A heavy machine is lowered by hoist onto its stand and has to land in the same place each time. This pin sets the position at one corner; eight large bolts then clamp the foot and carry the loads.

Heights are from the stand's milled seat:
- In the stand: a reamed 16 mm hole, 12 mm deep, with an M8 thread below it down to 28 mm.
- In the machine's foot: a reamed 20 mm hole, right through its 37 mm.
- Nothing may stand above the foot's top.
- The pin must stay in the stand when the machine is lifted off, and be replaceable if it is bent.
- The foot may come down a little off centre.
- Indoor use, with occasional wet cleaning.
- 600 a year.

Two holes of different size ask for a stepped pin, and a stepped round part is a plain turning job from bar. I use C45, which stands knocks from a descending casting better than mild steel.

The lower spigot is 15.95 mm and 11 mm long. The hole is 12 mm deep, so the pin rests on its shoulder and not on the hole's floor. The head is 19.95 mm, which leaves 0.05 mm in the foot, and a 2 mm chamfer at its top leads the foot on.

A 9 mm hole runs through the pin for an M8 cap screw, which holds it down and lets it be changed. The head is 28 mm high. With the screw's 8 mm head on top it ends at 36 mm, just under the foot's upper face.

The model, in build123d:

```python
"""Round pin."""

from typing import NamedTuple
from build123d import *

CLEAR = {3: 3.4, 4: 4.5, 5: 5.5, 6: 6.6, 8: 9, 10: 11, 12: 13.5, 16: 17.5, 24: 26}


class Turned(NamedTuple):
    """A round piece along z from start: (diameter, up to z) outside and inside. ends: the two outer end chamfers; threads: (diameter, pitch); leads: (diameter, at the mouth, length) of the cones at a step's +z end that lead a seal in."""
    start: float
    outside: tuple
    inside: tuple = ()
    ends: tuple = (1, 1)
    threads: tuple = ()
    leads: tuple = ()


EDGE = 0.5  # chamfer on turned shoulders and at both ends of the bore
LOCATING_PIN = Turned(-11, ((15.95, 0), (19.95, 28)), ((CLEAR[8], 28),), (1, 2))


def is_groove(steps, k, sign):
    return 0 < k < len(steps) - 1 and steps[k][1] - steps[k - 1][1] <= 8 and all(sign * steps[k][0] < sign * steps[j][0] for j in (k - 1, k + 1))


def contour(start, steps, sign, ends, leads=()):
    """(r, z) along the outside (sign 1) or the bore (-1), with a chamfer or a seal's lead-in on every free corner."""
    points = [(steps[0][0] / 2 - sign * ends[0], start), (steps[0][0] / 2, start + ends[0])]
    cones = {d: [(d / 2, z - length), (mouth / 2, z)] for d, mouth, length in leads for size, z in steps if size == d}
    for k, ((a, z), (b, _)) in enumerate(zip(steps, steps[1:])):
        if a in cones:
            points += dict.fromkeys([*cones[a], (b / 2, z)])
        elif is_groove(steps, k, sign) or is_groove(steps, k + 1, sign):
            points += [(a / 2, z), (b / 2, z)]
        elif sign * b > sign * a:
            points += [(a / 2, z), (b / 2 - sign * EDGE, z), (b / 2, z + EDGE)]
        else:
            points += [(a / 2, z - EDGE), (a / 2 - sign * EDGE, z), (b / 2, z)]
    d, z = steps[-1]
    return points + cones.get(d, [(d / 2, z - ends[1]), (d / 2 - sign * ends[1], z)])


t = LOCATING_PIN

inside = contour(t.start, t.inside, -1, (EDGE, EDGE), t.leads) if t.inside else [(0, t.start), (0, t.outside[-1][1])]
with BuildPart() as part:
    with BuildSketch(Plane.XZ):
        Polygon(*contour(t.start, t.outside, 1, t.ends, t.leads), *inside[::-1], align=None)
    revolve(axis=Axis.Z)

result = part.part
```
